One gear is still open in the servo's train: the second, which turns on a 1 mm pin that hangs from the ceiling above the motor. At stall it carries 0.09 N m; free, it runs at 1,600 rpm.

Zero is the pad under it, a ring 4.8 mm across round a 3 mm opening for the motor's shaft, cut away toward the mates from 0.9 mm beyond the axis. Both mates sit on one axis, 5.55 mm away:
- driving it, an 11-tooth pinion, module 0.2, shift +0.5, from -0.2 to 1.2 mm; ratio 45:11
- driven by it, a 28-tooth wheel, module 0.3, shift -0.55, from 1.2 to 2.65 mm; ratio 28:9

The ceiling is at 2.85 mm, and the side walls are 9.32 mm apart. Greased, sealed from water. 30,000 a year.

Two tooth sizes meet in this gear, because the forces differ. The 45-tooth wheel takes 0.09 N m / 4.46 mm = 20 N, and module 0.2 keeps it at 9.08 mm, inside the walls. The 9-tooth pinion pushes with 0.09 N m / 1.35 mm = 67 N, so it has module 0.3.

Moulding makes both sets of teeth in one piece with no room for a cutter between them. The material is 420 stainless, sintered, reamed to 1.03 mm, then hardened. Its thrust faces are ground.

- The wheel is 1 mm thick and ends 0.2 mm below the driven wheel.
- The whole gear is 2.75 mm long, which leaves 0.1 mm of end play under the ceiling.
- A shift of +0.55 strengthens the pinion's teeth and leaves 0.62 mm between their roots and the bore.
- The wheel's flat underside spans the opening in the pad, so it needs no hub below.

CAD program (CadQuery, mm):

```python
"""Second gear."""

from math import acos, atan2, cos, degrees, hypot, pi, radians, sin, tan
import cadquery as cq

UPPER_JOINT = 19.2
LEAD_IN = 0.1
PILOT_DEPTH = 1.4


class Gear:
    def __init__(
        self,
        module,
        teeth,
        shift,
        outside,
        backlash,  # off this gear's teeth
        pressure_angle=20,
        dedendum=1.25,  # in modules
    ):
        self.module = module
        self.teeth = teeth
        self.shift = shift
        self.outside = outside
        self.backlash = backlash
        self.pressure_angle = pressure_angle
        self.dedendum = dedendum


SECOND_WHEEL = Gear(0.2, 45, -0.74, 9.08, 0.04)
SECOND_PINION = Gear(0.3, 9, 0.55, 3.56, 0.01)
FIRST_FACE = 0.7
SECOND_FACE = 1
WHEEL_GAP, END_PLAY, SIDE_PLAY = 0.2, 0.1, 0.03
DECK, THRUST_PAD_H = 16.75, 0.1
FIRST_Z = DECK + THRUST_PAD_H
SECOND_Z = FIRST_Z + FIRST_FACE + WHEEL_GAP
LOW_CEILING = UPPER_JOINT + PILOT_DEPTH
SECOND_PIN_D = 1


class Cluster:
    """A compound gear: a wheel with the next stage's pinion on top."""

    def __init__(self, wheel, pinion, face, length, bore):
        self.wheel = wheel
        self.pinion = pinion
        self.face = face
        self.length = length
        self.bore = bore


SECOND = Cluster(SECOND_WHEEL, SECOND_PINION, SECOND_FACE, LOW_CEILING - END_PLAY - SECOND_Z, SECOND_PIN_D + SIDE_PLAY)


def polar(r, angle):
    return r * cos(radians(angle)), r * sin(radians(angle))


def root_radius(gear):
    return gear.module * (gear.teeth / 2 + gear.shift - gear.dedendum)


def base_radius(gear):
    return gear.module * gear.teeth / 2 * cos(radians(gear.pressure_angle))


def tooth_thickness(gear):
    return gear.module * (pi / 2 + 2 * gear.shift * tan(radians(gear.pressure_angle))) - gear.backlash


def half_tooth(gear, r):
    """Half the angle that a tooth spans at radius r."""
    alpha, here = radians(gear.pressure_angle), acos(min(base_radius(gear) / r, 1))
    return degrees(tooth_thickness(gear) / (gear.module * gear.teeth) + tan(alpha) - alpha - tan(here) + here)


def root_curve(gear, steps=6):
    """(radius, angle from the tooth's middle) along the root that a full-radius hob leaves, from the foot of the flank to the middle of the gap."""
    alpha, r = radians(gear.pressure_angle), gear.module * gear.teeth / 2
    depth = r - root_radius(gear)
    nose = ((pi * gear.module - tooth_thickness(gear)) / 2 - depth * tan(alpha)) * cos(alpha) / (1 - sin(alpha))
    points = []
    for normal in (alpha + (pi / 2 - alpha) * (k / steps) ** 1.5 for k in range(steps + 1)):
        reach, rolled = (depth - nose) / sin(normal) + nose, (depth - nose) / tan(normal) / r
        across, out = reach * cos(normal), r - reach * sin(normal)
        points.append((hypot(across, out), 180 / gear.teeth - degrees(atan2(across, out) - rolled)))
    return points


def toothed_outline(gear):
    """Involute teeth with fully rounded roots, the first centred on +X."""
    tip, pitch, root = gear.outside / 2, 360 / gear.teeth, root_curve(gear)
    foot = root[0][0]
    flank = [(r, half_tooth(gear, r)) for r in (foot + (tip - foot) * (k / 6) ** 1.5 for k in range(7))]
    land = flank[-1][1]
    gap = root[1:] + [(r, pitch - angle) for r, angle in root[-2::-1]]
    outline = cq.Workplane("XY").moveTo(*polar(foot, -flank[0][1]))
    for k in range(gear.teeth):
        middle = k * pitch
        outline = (
            outline
            .spline([polar(r, middle - half) for r, half in flank[1:]], includeCurrent=True)
            .threePointArc(polar(tip, middle), polar(tip, middle + land))
            .spline([polar(r, middle + half) for r, half in flank[-2::-1]], includeCurrent=True)
            .spline([polar(r, middle + angle) for r, angle in gap], includeCurrent=True)
        )
    return outline.close()


def pinion_body(gear, length):
    """Teeth with a lead-in at the upper end."""
    clear = gear.outside / 2 + LEAD_IN
    blank = (
        cq.Workplane("XZ")
        .polyline([(0, 0), (clear, 0), (clear, length - 2 * LEAD_IN), (clear - 2 * LEAD_IN, length), (0, length)])
        .close()
        .revolve(360, (0, 0), (0, 1))
    )
    return toothed_outline(gear).extrude(length).intersect(blank)


cluster = SECOND

result = (
    toothed_outline(cluster.wheel)
    .extrude(cluster.face)
    .union(pinion_body(cluster.pinion, cluster.length))
    .faces(">Z")
    .workplane(origin=(0, 0, cluster.length))
    .cskHole(cluster.bore, cluster.bore + 2 * LEAD_IN, 90)
)
```
